- An open-fronted housing for the air controls of a hand-guided lifting tool; a separate cover closes it.
- Datum: centre of four M5 threads in two pads behind it, at x = ±88, y = ±20.
- Contents: a 204 × 184 × 6 mm mounting plate on the same screws, its centre 15 mm below the datum. Valves stand 40 mm high on it, with tubes looping to about 103 mm from the back.
- Tubes: three positions are needed in the back, outside the plate, and four on each side, level with the middle of the valves. Seen from the front, those in the back lie at (-122, -90), (-122, -57) and (122, -73) from the datum; those in the sides lie 55, 29 and 3 mm above it and 23 mm below. All use grommets for 20 mm holes in 1.5 mm sheet.
- A knob panel is held by two M6 screws through the lower wall, at x = ±50 and 31 mm behind the front edge; the cover by four 4.2 mm tapping screws, two each in the upper and lower walls, at x = ±130 and 13 mm behind that edge.
- Room: 416 mm wide, from 133 mm below the datum to 186 mm above.
- Dusty workshop; 60 a year.

The grommets ask for 1.5 mm sheet, and the contents are light, so this is a folded tray. DC01 folds sharply without cracking and takes powder coating. One blank is laser-cut with every hole and bent up on four sides, with relieved corners.

The tray is 320 mm wide. That leaves about 56 mm on each side of the mounting plate, where tubes can turn, and puts the three rear holes outside the plate. It also leaves space for hoses beside the box. The height of 200 mm clears the 184 mm plate, and the depth of 115 mm covers the tube loops.

Four 20.2 mm holes in each side lie 27.5 mm from the back, on the valves' mid-height, so side tubes run straight out. The back has four 5.5 mm holes for the M5 screws, which clamp plate and box together to the pads. Near the front edge, 3.2 mm holes take the cover's tapping screws. Two 6.6 mm holes in the lower wall hold the knob panel, which therefore stays put when the cover comes off.

The part in CadQuery (millimetres):

```python
"""Tool box.

The origin is the centre of the back's outer face, 15 mm below the brief's datum; y points up and z out of the open front.
BEAM_Z and TOOL_BOX_Z are the heights of datum and origin over the floor.
"""

import cadquery as cq

CLEAR = {5: 5.5, 6: 6.6, 8: 9, 10: 11, 12: 13.5, 16: 17.5, 20: 22}
BEAM_Z = 1940
TOOL_BOX = (320, 200, 115)
TOOL_BOX_Z = 1925
PANEL_SCREW_X = 50
PANEL_SCREW_AT = 31
SHEET, VALVE_PLATE_T, VALVE_H = 1.5, 6, 40
GROMMET = (20, 15, 24)
GROMMET_PLAY = 0.2
GROMMET_HOLE = GROMMET[0] + GROMMET_PLAY
BOX_SCREW_X, BOX_SCREW_PITCH = 88, 40
BOX_SCREWS = [(i * BOX_SCREW_X, BEAM_Z - TOOL_BOX_Z + j * BOX_SCREW_PITCH / 2) for i in (-1, 1) for j in (-1, 1)]
BOX_WAYS = dict(loom=(-122, -75), vacuum=(122, -58), signals=(-122, -42))
BOX_SIDE_YS = (70, 44, 18, -8)
COVER_SCREW_X = 130
COVER_SCREW_AT = 16
SIDES = (-1, 1)


def folded(plane, across, along, deep):
    """Back with two opposite sides folded up."""
    x, r = across / 2, 2 * SHEET
    channel = (
        cq.Workplane(plane)
        .moveTo(-x, deep)
        .lineTo(-x, r)
        .tangentArcPoint((r, -r))
        .lineTo(x - r, 0)
        .tangentArcPoint((r, r))
        .lineTo(x, deep)
        .lineTo(x - SHEET, deep)
        .lineTo(x - SHEET, r)
        .tangentArcPoint((-SHEET, -SHEET))
        .lineTo(-x + r, SHEET)
        .tangentArcPoint((-SHEET, SHEET))
        .lineTo(-x + SHEET, deep)
        .close()
        .extrude(along / 2 - 2 * SHEET, both=True)
    )
    walls = (
        cq.Workplane(plane)
        .pushPoints([(s * (across - SHEET) / 2, (deep + 3 * SHEET) / 2) for s in SIDES])
        .rect(SHEET, deep - 3 * SHEET)
        .extrude(along / 2 - SHEET - 0.2, both=True)
    )
    return channel.union(walls)


def tray(w, h, deep):
    """Sheet folded up on four sides at a radius of one thickness, with relieved corners."""
    return folded("XZ", w, h, deep).union(folded("YZ", h, w, deep))


COVER_FRONT = TOOL_BOX[2] + 2 * SHEET
SIDE_WAY_Z = SHEET + VALVE_PLATE_T + VALVE_H / 2
COVER_SCREWS = [(s * COVER_SCREW_X, COVER_FRONT - COVER_SCREW_AT) for s in SIDES]
PANEL_SCREWS = [(s * PANEL_SCREW_X, TOOL_BOX[2] - PANEL_SCREW_AT) for s in SIDES]


def make_tool_box():
    back = cq.Workplane("XY", origin=(0, 0, 5))
    side = cq.Workplane("YZ", origin=(TOOL_BOX[0] / 2, 0, 0))
    bottom = cq.Workplane("XZ", origin=(0, -TOOL_BOX[1] / 2, 0))
    return (
        tray(*TOOL_BOX)
        .copyWorkplane(back)
        .pushPoints(BOX_SCREWS)
        .hole(CLEAR[5])
        .copyWorkplane(back)
        .pushPoints(list(BOX_WAYS.values()))
        .hole(GROMMET_HOLE)
        # through both sides
        .copyWorkplane(side)
        .pushPoints([(y, SIDE_WAY_Z) for y in BOX_SIDE_YS])
        .hole(GROMMET_HOLE)
        # through top and bottom
        .copyWorkplane(bottom)
        .pushPoints(COVER_SCREWS)
        .hole(3.2)
        # bottom only
        .copyWorkplane(bottom)
        .pushPoints(PANEL_SCREWS)
        .hole(CLEAR[6], 5)
    )


result = make_tool_box()
```
